Three jaws, 120° apart, slide radially in this housing on a gripper made 600 times a year; heights are from its rear face, which sits on a 43.9 mm spigot 4.5 mm high. Each jaw is 18.5 mm wide with its underside at 13 mm, and runs between two fixed steel keys, 13.47 x 6.96 mm, lying 22 to 54 mm out along the jaw with undersides at 16.8 mm and running edges 12.06 mm apart; M4 screws 29 and 41 mm out, 14.5 mm off the jaw's centreline, and 3 mm stop pins hold them against 245 N at a fingertip 64.5 mm up. A 50 mm cam with three 7.7 mm arms moves its underside between 7 and 15.5 mm, below a 45 mm cover 2 mm thick seated at 29.5 mm and held by three M3 screws midway between the jaws on a 38 mm circle; three M6 screws midway between the jaws on a 61 mm circle and a 4 mm dowel under one jaw at radius 32 mm fix the housing.

The keys take the wear, so the housing can be light: 6061, turned to 115 x 31.5 mm, then milled and hard anodised. The round rim just encloses the keys' outer corners.

Jaw slots are 18.8 mm wide and 20 mm deep, leaving 1.5 mm under the jaw and 0.15 mm at each side, so it touches only steel. The key grooves open through the rim for loading. They span 39 mm over their backs, which set the jaw's side play and are held to ±0.015 mm. The grooves are 7.1 mm high, so each key is drawn down on the floor with 0.14 mm free above, under a 7.6 mm roof.

A 44 mm bore fits the spigot, and a 28 mm throat above it clears the cam's hub. Its arms sink into 11 mm bays whose floors lie 1 mm below their lowest position. Slots, grooves and top holes are cut in one set-up, so they share one centre.

CAD program (CadQuery, mm):

```python
"""Head. Guides the jaws; z = 0 lies on the flange, and the first slot runs along +x."""

import math
import cadquery as cq

JAWS = 3
BETWEEN = 180 / JAWS  # screws stand midway between the jaws
EDGE = 0.3
LEAD = 0.5
KEY_ROOM = 0.1  # above a key, which bears on the floor and the back of its groove
DRILL_POINT = 140
TAP_DRILL = {3: 2.5, 4: 3.3, 5: 4.2, 6: 5, 8: 6.8}
PITCH = {3: 0.5, 4: 0.7, 5: 0.8, 6: 1, 8: 1.25}
CLEARANCE = {3: 3.4, 4: 4.5, 6: 6.6, 8: 8.5}
DOWEL_R = 32
DOWEL_ANGLE = 120
PIN_PRESS = 0.03  # the hole of a pressed pin is so much narrower
DOWEL_SLIP, DOWEL_SLOT, DOWEL_DEPTH = 4.04, 5, 7  # radial slots in body and head leave the centring to the spigots
TIE_PCD, TIE_CBORE = 61, 11  # the head screws
TIE_M = 6
TIE_SEAT = 15
HEAD_D, HEAD_H = 115, 31.5
SLOT_W, SLOT_DEPTH = 18.8, 20
KEY_T, KEY_SPAN, KEY_DOWN, KEY_END = 7, 39, 14.7, 54  # KEY_DOWN: from the face to a key's underside
KEY_L = 32
KEY_CUTTER = 30  # its arc ends the key grooves
KEY_M = 4
KEY_CBORE = 8
KEY_SEAT = 7
KEY_SCREW_X, KEY_SCREW_Y = (29, 41), 14.5
STOP_D = 3
STOP_Y = 15.5
ROOM_D, ROOM_H, THROAT_D = 44, 13, 28  # room for the cam
BAY_W, BAY_DEPTH = 11, 25.5  # its arms sink into these bays in the floors of the slots
COVER_D = 45
COVER_T = 2
COVER_GAP = 0.25
COVER_PCD = 38
COVER_M = 3
COVER_THREAD = 5
STOP_X = KEY_END - KEY_L - STOP_D / 2


def polar(radius, angle):
    return radius * math.cos(math.radians(angle)), radius * math.sin(math.radians(angle))


def between_jaws(pcd):
    return [polar(pcd / 2, BETWEEN + k * 360 / JAWS) for k in range(JAWS)]


def at_jaws(points):
    """Points given for the first jaw, repeated for every jaw."""
    return [polar(math.hypot(x, y), math.degrees(math.atan2(y, x)) + k * 360 / JAWS) for k in range(JAWS) for x, y in points]


def point_length(d):
    return d / 2 / math.tan(math.radians(DRILL_POINT / 2))


def drilled_depth(m, thread):
    """Full-diameter depth of the tap drill for a blind thread."""
    return thread + 2 * PITCH[m]


def turned(outline):
    """A solid revolved about z, from (diameter, z) corners."""
    return cq.Workplane("XZ").polyline([(d / 2, z) for d, z in outline]).close().revolve(360, (0, 0, 0), (0, 1, 0))


def tapped_hole(m, thread):
    """A blind thread below z = 0, with its chamfer and the tap drill's end."""
    core, depth = TAP_DRILL[m], drilled_depth(m, thread)
    return turned([(0, 0), (m + 2 * EDGE, 0), (m, -EDGE), (m, -thread), (core, -thread), (core, -depth), (0, -depth - point_length(core))])


recess, half, stop_hole = COVER_D + 2 * COVER_GAP, SLOT_W / 2, STOP_D - PIN_PRESS
cover_hole = tapped_hole(COVER_M, COVER_THREAD)

head = cq.Workplane("XY").circle(HEAD_D / 2).extrude(HEAD_H).edges("%CIRCLE").chamfer(LEAD)
inside = turned([(0, 0), (ROOM_D + 2 * LEAD, 0), (ROOM_D, LEAD), (ROOM_D, ROOM_H), (THROAT_D, ROOM_H),
                 (THROAT_D, HEAD_H - COVER_T), (recess, HEAD_H - COVER_T), (recess, HEAD_H), (0, HEAD_H)])
head = head.cut(inside)

# jaw slots, their edges broken
side_line = [(half, HEAD_H - SLOT_DEPTH), (half, HEAD_H - EDGE), (half + EDGE, HEAD_H)]
slot = (
    cq.Workplane("YZ")
    .polyline(side_line + [(-y, z) for y, z in reversed(side_line)])
    .close()
    .extrude(HEAD_D)
)
# key grooves
groove = (
    cq.Workplane("XY", origin=(KEY_END - KEY_L - KEY_CUTTER / 2, 0, HEAD_H - KEY_DOWN))
    .box(HEAD_D, KEY_SPAN, KEY_T + KEY_ROOM, centered=(False, True, False))
    .edges("|Z")
    .fillet(KEY_CUTTER / 2)
)
# bays for the cam's arms
bay = (
    cq.Workplane("XY", origin=(ROOM_D / 2, 0, HEAD_H - BAY_DEPTH))
    .moveTo(-BAY_W, -BAY_W / 2)
    .lineTo(0, -BAY_W / 2)
    .threePointArc((BAY_W / 2, 0), (0, BAY_W / 2))
    .lineTo(-BAY_W, BAY_W / 2)
    .close()
    .extrude(BAY_DEPTH)
)
for cutter in (slot, groove, bay):
    for k in range(JAWS):
        head = head.cut(cutter.rotate((0, 0, 0), (0, 0, 1), k * 360 / JAWS))

head = (
    head.copyWorkplane(cq.Workplane("XY", origin=(0, 0, HEAD_H)))
    .pushPoints(between_jaws(TIE_PCD))
    .cboreHole(CLEARANCE[TIE_M], TIE_CBORE, TIE_SEAT)
    .pushPoints(between_jaws(TIE_PCD))
    .cskHole(TIE_CBORE, TIE_CBORE + 2 * EDGE, 90, depth=1)
)
for x, y in between_jaws(COVER_PCD):
    head = head.cut(cover_hole.translate((x, y, HEAD_H - COVER_T)))

head = (
    head.copyWorkplane(cq.Workplane("XY").workplane(invert=True))
    .pushPoints(at_jaws([(x, side * KEY_SCREW_Y) for x in KEY_SCREW_X for side in (1, -1)]))
    .cboreHole(CLEARANCE[KEY_M], KEY_CBORE, KEY_SEAT, depth=HEAD_H - KEY_DOWN + 1)
    .pushPoints(at_jaws([(STOP_X, side * STOP_Y) for side in (1, -1)]))
    .cskHole(stop_hole, stop_hole + 2 * EDGE, 90, depth=HEAD_H - KEY_DOWN + 1)
)

dowel_x, dowel_y = polar(DOWEL_R, DOWEL_ANGLE)
dowel_slot = (
    cq.Workplane("XY", origin=(dowel_x, dowel_y, 0))
    .slot2D(DOWEL_SLOT, DOWEL_SLIP, DOWEL_ANGLE)
    .extrude(DOWEL_DEPTH)
)
dowel_mouth = cq.selectors.BoxSelector(
    (dowel_x - DOWEL_SLOT, dowel_y - DOWEL_SLOT, -EDGE),
    (dowel_x + DOWEL_SLOT, dowel_y + DOWEL_SLOT, EDGE),
)
head = head.cut(dowel_slot).edges(dowel_mouth).chamfer(EDGE)

result = head
```
